The battery of a driverless carrier is lifted in and out from above. It needs a seat on the chassis floor that keeps it from shifting fore and aft.

From the pack's centre, x aft:
- Pack: 80 (x) × 280 (y) × 160 mm high, 4.8 kg, edges rounded R4. It rests on foam that is 2.1 mm thick when squeezed.
- A hold-down comes over the pack. Its feet reach from y ±140.5 to ±166.5 and must lie on your part, screwed by M5 into floor threads at y ±156.
- A camera housing begins at x −45; drive parts begin at x 68.
- Strongest acceleration: 2.2 m/s².
- The plugs are high up on the pack's front and must stay free.
- 100 a year, dry inside the base.

The pack pushes with only 4.8 kg × 2.2 m/s², about 11 N, so thin sheet will do: 1.5 mm 5052-H32, laser-cut and bent into a shallow channel.

It is 81 mm wide inside, half a millimetre more than the pack on each side, so the pack drops in without feeling for its place. The lips are 25 mm high. The pack's underside lies 3.6 mm up on sheet and foam, so they overlap it by 21 mm, well past its rounded edge and far below the plugs. Outside, the channel ends at x −42, 3 mm from the camera housing.

Its length of 332 mm carries the floor out under the hold-down's feet, all but their last half millimetre. Two 5.5 mm holes at y ±156 let the same two screws hold both pieces. The ends stay open, because the hold-down stops the pack lengthwise.

CAD program (build123d, mm):

```python
"""Battery tray."""

from itertools import pairwise
from build123d import *

BOTH = (-1, 1)
HANGING = (Align.CENTER, Align.CENTER, Align.MAX)
THIN, THIN_R = 1.5, 1.5  # light sheet and its inside bend radius
SEAM = 0.5
CLEAR = {3: 3.4, 4: 4.5, 5: 5.5, 6: 6.6, 8: 9}
BATTERY = (80, 280, 160)
BATTERY_TRAY_H = 25
STRAP_FOOT = 26
STRAP_SCREW_Y = 156


def bent(plane, path, thickness, radius):
    """Section of a bent sheet. The path is one of its faces, with sharp corners; the sheet lies to the path's left."""
    points = [Vector(p) for p in path]
    lefts = [(b - a).normalized().rotate(Axis.Z, 90) for a, b in pairwise(points)]
    mitres = [lefts[0], *[(a + b) / (1 + a.dot(b)) for a, b in pairwise(lefts)], lefts[-1]]
    others = [p + m * thickness for p, m in zip(points, mitres)]
    with BuildSketch(plane) as section:
        Polygon(*points, *others[::-1], align=None)
        for k, (a, b) in enumerate(pairwise(lefts), 1):
            outer, inner = (points[k], others[k]) if a.cross(b).Z > 0 else (others[k], points[k])
            fillet(section.vertices().sort_by_distance(inner)[0], radius)
            fillet(section.vertices().sort_by_distance(outer)[0], radius + thickness)
    return section.sketch


def holes(plane, spots, d, depth=None):
    """Holes that enter at the plane and go against its normal; without a depth, through everything."""
    with Locations(*[plane.location * Pos(spot) for spot in spots]):
        if depth:
            Cylinder(d / 2, depth, align=HANGING, mode=Mode.SUBTRACT)
        else:
            Hole(d / 2)


half = BATTERY[0] / 2 + SEAM + THIN
with BuildPart() as tray:
    extrude(bent(Plane.XZ, [(-half, BATTERY_TRAY_H), (-half, 0), (half, 0), (half, BATTERY_TRAY_H)], THIN, THIN_R), BATTERY[1] / 2 + STRAP_FOOT, both=True)
    holes(Plane.XY, [(0, s * STRAP_SCREW_Y) for s in BOTH], CLEAR[5])

result = tray.part
```
